In a robot's balancer this rod links a spring-loaded piston to the eye that pulls on the arm. Distances run from the piston's back face. The piston has a Ø24.1 bore and is 35 mm long; behind it lie a 3 mm plate and an M24 × 2 nut, 21.5 mm high, with 60 mm of free room in all. The eye's neck begins at 660 mm, with an M24 × 2 thread from 668 to 704 mm, where its bearing sits. Between them the rod slides through a bronze bush that is bored 45.16 and closes by about 0.05 mm when pressed in. The pull swings between 2.9 and 14.8 kN with each move of the arm, sixteen hours a day in dusty air. Production is 150 a year.

The long middle has to be straight, smooth and hard for the bush, so I start from ground 42CrMo4 bar of Ø45 and only machine its ends. Hard chrome, 20 µm thick, resists dust and rust, and leaves about 0.07 mm of play in the bush.

Both ends step down to Ø24. The shoulder at 35 mm meets the piston and the one at 660 mm meets the eye's neck, so nut and eye are tightened against solid faces and the length sets itself. The rear thread runs out 5 mm past the nut. The front one ends at 696 mm, 8 mm short of the bearing, with 28 mm engaged in the eye.

An M24 × 2 thread has 384 mm² of stress area: 14.8 kN / 384 = 39 MPa. That is low enough for a thread whose load never stops changing.

CAD program (CadQuery, mm):

```python
"""Pull rod."""

import cadquery as cq

SHEET = 3
PULL_ROD = 45
PULL_THREAD = 24
PISTON_T = 25
EYE_NECK = 75
PISTON_FROM_EYE = 735

PULL_SHOULDER, PULL_END, PULL_NUT = PISTON_T + 10, PISTON_FROM_EYE - EYE_NECK, 21.5
PULL_THREADS = ((-SHEET - PULL_NUT - 5, 2), (PULL_END + 4, PULL_END + 36))


def make_pull_rod():
    threaded = (
        cq.Workplane("XY", origin=(0, 0, PULL_THREADS[0][0]))
        .circle(PULL_THREAD / 2)
        .extrude(PULL_THREADS[1][1] - PULL_THREADS[0][0])
        .faces("<Z or >Z")
        .edges()
        .chamfer(1.5)
    )
    rod = (
        cq.Workplane("XY", origin=(0, 0, PULL_SHOULDER))
        .circle(PULL_ROD / 2)
        .extrude(PULL_END - PULL_SHOULDER)
        .faces("<Z")
        .edges()
        .chamfer(0.5)
        .faces(">Z")
        .edges()
        .chamfer(1)
    )
    return rod.union(threaded)


result = make_pull_rod()
```
